On top of the mast's central lift cylinder sits a small crosshead that carries two chain sheaves and a hose pulley. I need the piece that takes the rod's push and hands it to the crosshead's two upright cheeks. One per truck, 150 a year.

Datum is the middle of the rod's flat top end. The rod is 60 mm in diameter and has an M16 thread 32 mm deep. The cheeks are steel plates, 15 mm thick and 80 mm wide; they start at the datum's height and stand 62.4 mm apart, a gap set by the pulley between them. An axle of 35 mm diameter crosses 75 mm above the datum. It is fitted after the rod's bolt, whose head is 16 mm high.

At the relief pressure the rod pushes with 90 kN, shared equally by the cheeks.

The rod is nearly as wide as the gap, so the force has only a short way to the cheeks. A plain rectangular block does it, cut from 25 mm S355 plate and welded between them.

It is 62.4 mm wide to fill the gap and 70 mm long. That covers the 60 mm rod end and leaves 5 mm of cheek at each end for the fillet welds. As a beam across the gap with 90 kN spread over it, the block bends with about 700 N m. At the bolt hole that is roughly 130 MPa.

The 17.5 mm hole in the middle passes the M16 bolt, which only keeps block and rod together; the push goes through the flat faces. With the block at 25 mm, the bolt's head ends 41 mm above the datum, about 16 mm under the axle.

The part in CadQuery (millimetres):

```python
"""Crosshead block."""

import cadquery as cq

CLEAR = {3: 3.4, 4: 4.5, 5: 5.5, 6: 6.6, 8: 9, 10: 11, 12: 13.5, 16: 17.5, 20: 22}  # ISO 273
LUG_H = 25
CROSSHEAD_IN = 31.2


def make_crosshead_block():
    return (
        cq.Workplane("XY")
        .rect(70, 2 * CROSSHEAD_IN)
        .circle(CLEAR[16] / 2)
        .extrude(LUG_H)
    )


result = make_crosshead_block()
```
